Hardened pinion teeth chip when a motor of 18 kg is set down on them, and they cut hands. A cover is needed for the way from the factory to the robot. From its free end the pinion is 21 mm long and 28.4 mm over the tips, with 20 helical teeth; behind it the shaft steps up to 34.9 mm. The cover goes on by hand, must not shake off in a crate, and comes off by hand without tools. The teeth carry a film of oil. One goes with each of 3,000 motors a year.

A stretchy cap needs no clip. It is injection-moulded in TPE, which gives under a knock and isn't hurt by a little oil.

The bore is 27.9 mm at the closed end, 0.5 mm less than the tips, so the rubber stretches by under 2% and grips. It widens by 0.6° toward the mouth, to 28.3 mm. The cap therefore starts easily, tightens over the last part, and comes off the mould's core.

It reaches 20 mm over the teeth and stops 1 mm short of the shaft's step, so it seats on the pinion's end and not on the shaft. The side wall is about 1.8 mm thick, and the end, which takes the knocks, 2.5 mm. The end has a 17 mm hole. Outside, the cap tapers by 1° from 32 mm, with its front edge rounded by 2.5 mm.

CAD program (CadQuery, mm):

```python
"""Transport cap, drawn in its place on the motor: z runs along the shaft from the motor's mounting face to its rear, so the pinion's free end is at z = -137 and the cap's mouth faces +z."""

import math
import cadquery as cq

DRAFT = 1  # outside faces, degrees
PINION_Z = -137
PINION_TEETH = 20
PINION_MODULE = 1.25
PINION_HELIX = 15
PINION_PITCH_D = PINION_TEETH * PINION_MODULE / math.cos(math.radians(PINION_HELIX))
PINION_D = PINION_PITCH_D + 2 * PINION_MODULE
CAP_D, CAP_WALL, CAP_L, CAP_HOLE, CAP_R = 32, 2.5, 22.5, 17, 2.5
CAP_GRIP = 0.5  # on the tips of the teeth


def tan(degrees):
    return math.tan(math.radians(degrees))


mouth, front, grip = PINION_Z - CAP_WALL + CAP_L, PINION_Z - CAP_WALL, (PINION_D - CAP_GRIP) / 2
cap = (
    cq.Workplane("XZ")
    .polyline(
        [
            (CAP_HOLE / 2 + 0.1, front),
            (CAP_D / 2 - CAP_L * tan(DRAFT), front),
            (CAP_D / 2, mouth),
            (grip + (CAP_L - CAP_WALL) * tan(0.6), mouth),
            (grip, PINION_Z),
            (CAP_HOLE / 2, PINION_Z),
        ]
    )
    .close()
    .revolve(360, (0, 0), (0, 1))
)
# inside corner at the floor, then the outside corner at the front
cap = cap.edges("%CIRCLE").edges(cq.selectors.RadiusNthSelector(2)).fillet(0.5)
cap = cap.faces("<Z").edges(cq.selectors.RadiusNthSelector(1)).fillet(CAP_R)

result = cap
```
